This cover shuts the intake and exhaust rooms of a bench vacuum pump, and a technician removes it for cleaning. On the joint plane, measured from the head's centre, it meets a collar 108 mm across, with sides arched to radius 78.2 mm and 6 mm corners round four M5 threads on a 75 mm square, a fifth M5 thread in the middle, and a 3 mm pin standing 2 mm proud at x 21.5, y 46.5. A rubber gasket of 3×2 mm section runs in a 90.4 mm circle, a bar along y and a 13.2 mm circle round the centre, and an inlet's key plate, 47.9 to 50.5 mm out on −x, must be shut in; vacuum pulls on the intake half with about 230 N, the outside is wiped with 70% ethanol, and 10,000 are needed yearly.

The cover must press a gasket evenly, including the bar across its middle. I die-cast it in A380, face and groove the underside, and powder-coat it against drips and ethanol.

It seats metal on metal. The groove is 1.6 mm deep, so the 2 mm gasket is always squeezed by 20%. Its width of 4.76 mm gives the rubber room to spread. The centre screw holds the cover down where the gasket's bar would otherwise push it up between the corners.

The top has a round dish with a floor 4.3 mm thick, which leaves 2.7 mm over the groove. The corner screws sit in shallow recesses on 3.8 mm of metal.

Turned by 90°, the outline still fits, but the gasket's bar misses the wall between the rooms. A 3.6 mm blind hole for the off-centre pin allows only the right position. The flat underside reaches 52.8 mm out on the inlet's side, so it covers the key plate.

CAD program (build123d, mm):

```python
"""Head cover. It seats metal on metal; the groove's depth sets the gasket's squeeze."""

from build123d import *

STOCK = 0.4  # left on cast faces that are machined
HEAD_R = 54
HEAD_CORNER_R = 6
HEAD_PITCH = 75
HEAD_SCREWS = [(x, y) for x in (-HEAD_PITCH / 2, HEAD_PITCH / 2) for y in (-HEAD_PITCH / 2, HEAD_PITCH / 2)]
LID_T, LID_CROWN, DISH_R, DISH_T = 3.8, 6.4, 41, 4.3
LID_SEAM, LID_REBATE = 0.8, 1.2  # height of the open seam under the cover's edge
GASKET_R = 45.2
GASKET_EYE_R = 6.6
GROOVE_W = 4.76
GROOVE_H = 1.6
LID_PIN = (21.5, 46.5)
LID_PIN_HOLE = (3.6, 2.3)
CUT = Mode.SUBTRACT


def turned(*points):
    """A body of revolution about z through (r, z) points; a third number rounds that corner."""
    with BuildPart() as body:
        with BuildSketch(Plane.XZ) as section:
            Polygon(*[p[:2] for p in points], align=None)
            for r, z, radius in (p for p in points if len(p) == 3):
                fillet(section.vertices().sort_by_distance((r, z, 0))[0], radius)
        revolve(axis=Axis.Z)
    return body.part


def cored(plane, spots, d, depth, draft=1.5):
    """Tapered core pins, d across on the plane."""
    with BuildPart() as pins:
        with BuildSketch(plane), Locations(*spots):
            Circle(d / 2)
        extrude(amount=depth, taper=draft)
    return pins.part


def drilled(d, depth, thread=0, tapped=0):
    """A drilled hole down from z = 0, with its point, and its thread at the major diameter."""
    mouth = [(thread / 2, 0), (thread / 2, -tapped), (d / 2, -tapped)] if thread else [(d / 2, 0)]
    return turned((0, 0), *mouth, (d / 2, -depth), (0, -depth - 0.3 * d))


def head_outline(grow=0.0):
    half, bulge = HEAD_PITCH / 2, HEAD_R - HEAD_PITCH / 2
    side_r = (half**2 + bulge**2 - HEAD_CORNER_R**2) / (2 * (bulge - HEAD_CORNER_R))
    with BuildSketch() as outline:
        Rectangle(3 * HEAD_R, 3 * HEAD_R)
        for place in PolarLocations(side_r - HEAD_R, 4).locations:
            with Locations(place):
                Circle(side_r + grow, mode=Mode.INTERSECT)
        fillet(outline.vertices(), HEAD_CORNER_R + grow)
    return outline.sketch


def gasket_track(width):
    """A ring round both rooms, a bar between them and an eye round the centre screw."""
    with BuildSketch() as track:
        Circle(GASKET_R + width / 2)
        Circle(GASKET_R - width / 2, mode=CUT)
        Rectangle(width, 2 * GASKET_R)
        Circle(GASKET_EYE_R + width / 2)
        Circle(GASKET_EYE_R - width / 2, mode=CUT)
    return track.sketch


def lid_casting():
    with BuildPart() as lid:
        for grow, rise, taper in ((0, LID_CROWN, 3), (-LID_REBATE, -LID_SEAM - STOCK, 0)):
            with BuildSketch(Plane.XY.offset(LID_SEAM)):
                add(head_outline(grow))
            extrude(amount=rise, taper=taper)
        add(turned((0, -1), (62, -1), (62, LID_T - 0.2), (DISH_R + 2, LID_CROWN, 4), (DISH_R - 4, DISH_T, 8), (0, DISH_T)), mode=Mode.INTERSECT)
        add(cored(Plane.XY.offset(LID_CROWN), HEAD_SCREWS, 10.2, LID_T - LID_CROWN, 5), mode=CUT)
        add(cored(Plane.XY.offset(LID_CROWN), HEAD_SCREWS + [(0, 0)], 5.9, -LID_CROWN - STOCK, 2), mode=CUT)
    return lid.part


with BuildPart() as lid:
    add(lid_casting())
    split(bisect_by=Plane.XY, keep=Keep.TOP)
    extrude(gasket_track(GROOVE_W), GROOVE_H, mode=CUT)
    with Locations(LID_PIN):
        add(drilled(*LID_PIN_HOLE), rotation=(180, 0, 0), mode=CUT)

result = lid.part
```
